A lifting cradle carries a 629 kg machine between two side arms and swings on two hinges. This part ties the arms together at the hinge end and passes the hinge forces to them.

The arms' inner faces are 2,110 apart, and the arms are 80 deep. Four hinge lugs, 15 thick, are welded to the part's back and underside, at 885 to 900 and 1,015 to 1,030 each side of the middle. Two trays rest on its top. While lifting, each hinge pair brings up to 4.5 kN, centred 98 mm inboard of the arm and acting up to 400 mm from the part's axis, so it twists as well as bends. All joints are welded aluminium. The cradle is hosed with sea water daily. At rest it slopes 15° down, away from the hinges. Make 20 a year.

Twist is the larger load here, so I want a closed section. Aluminium box 80 × 80 × 6 in 6061-T6 matches the arms' depth and gives flat faces for lugs and trays.

- Bending: 4.5 kN × 98 mm = 0.44 kN·m on a modulus of 40,800 mm³ is 11 MPa.
- Twist: 4.5 kN × 400 mm = 1.8 kN·m over 2 × 74² × 6 is 27 MPa in shear.

Both are low, and they need to be, because welding softens this alloy beside every seam. An open channel of the same size would twist far more.

The part is sawn square to 2,110, so it drops between the arms and is welded all round. Water that finds its way in must get out again, so a 10 mm drain hole is drilled through the bottom wall at mid-length, 27 mm off the wall's middle toward the edge away from the hinges. It is painted with the cradle.

The 15° slope puts the drain there. With a hole in the middle of the wall's width, the part at rest would keep about 0.24 litres of sea water, up to 8 mm deep, in the lower corner. Now the hole's edge is 2 mm from the inside of the lower side wall, and only about 1 millilitre stays.

The model, in CadQuery:

```python
"""Rear member, along z from one end, so its middle is at z = 1055; +y is up, and the hinge lugs' side is -x."""

import cadquery as cq

BOX_R = 3
BOX_WALL = 6
ARM_V = 1095
ARM_W = 80
DRAIN_X = 27  # toward the corner that lies lowest at rest


def box_section(w, h, wall, length):
    bore = cq.Workplane("XY").rect(w - 2 * wall, h - 2 * wall).extrude(length)
    return (
        cq.Workplane("XY")
        .rect(w, h)
        .extrude(length)
        .edges("|Z")
        .fillet(BOX_R)
        .cut(bore)
    )


MEMBER_L = 2 * ARM_V - ARM_W
w = ARM_W
h = ARM_W
length = MEMBER_L
wall = BOX_WALL

result = (
    box_section(w, h, wall, length)
    .copyWorkplane(cq.Workplane("XZ", origin=(0, -h / 2, 0)))
    .pushPoints([(DRAIN_X, length / 2)])
    .hole(10, wall + 1)  # drain
)
```
